A teaching quadcopter needs two small platforms, 2,000 a year in all. One carries a boxed flight controller on a foam pad of 24 x 34 mm; the other carries a camera and a laser rangefinder that look down through it. Both are held by M3 screws on a 30.5 mm square. From the centre of that square, the camera board has M2 holes at (±10.5, ±6.25), and its lens, 14 mm across at the head, passes down at (0, 6.25). The rangefinder has M2 holes at (±7, -15.5) and a sensor 4.9 x 2.5 mm midway between them. The loads are light, a few newtons in a hard landing.

Neither job gets in the other's way, so one plate does both and needs one die. The foam pad simply lies across the sensor holes.

Polycarbonate of 2 mm is stiff enough over a 30.5 mm span and does not shatter when dropped. The outline is a 43 mm square with 7 mm corners, which leaves more than 4 mm of material round each M3 hole.

The lens hole is 14.6 mm, so the camera goes in and out with its lens on. A 7 mm window clears the rangefinder's sensor, whose diagonal is 5.5 mm, and still leaves 2.4 mm to the screw holes beside it and 2.5 mm to the plate's edge. The smallest holes, 2.2 mm for M2, are just wider than the sheet is thick, so the die's punches last.

The part in OpenSCAD (millimetres):

```openscad
// Small deck. Carries the flight controller in the stack, and camera and rangefinder at the nose.

$fn = 96;
eps = 0.01;

PLATE = 2.0;  // every polycarbonate plate
M3_HOLE = 3.2;
M2_HOLE = 2.2;
STACK = 30.5;  // standard flight-stack hole square
STACK_HOLES = [for (i = [-1, 1], j = [-1, 1]) [i * STACK / 2, j * STACK / 2]];
SMALL_DECK = 43.0;
SMALL_DECK_CORNER = 7.0;
LENS_Y = 6.25;
LENS_HOLE = 14.6;
CAMERA_HOLES = [for (x = [-10.5, 10.5], y = [-LENS_Y, LENS_Y]) [x, y]];  // the camera module's 21 x 12.5 pattern
RANGER_WINDOW = 7.0;
RANGER_AT = -15.5;  // y of the rangefinder's sensor, from which its screw holes are measured
RANGER_HOLES = [[-7.0, 0.0], [7.0, 0.0]];

module rounded_square(size, r) {
    offset(r = r)
        square(size - 2 * r, center = true);
}

module holes(d, places) {
    for (p = places)
        translate([p[0], p[1], -eps])
            cylinder(d = d, h = PLATE + 2 * eps);
}

difference() {
    linear_extrude(height = PLATE)
        rounded_square(SMALL_DECK, SMALL_DECK_CORNER);

    holes(M3_HOLE, STACK_HOLES);
    holes(M2_HOLE, CAMERA_HOLES);
    translate([0, RANGER_AT, 0])
        holes(M2_HOLE, RANGER_HOLES);
    holes(LENS_HOLE, [[0, LENS_Y]]);
    holes(RANGER_WINDOW, [[0, RANGER_AT]]);
}
```
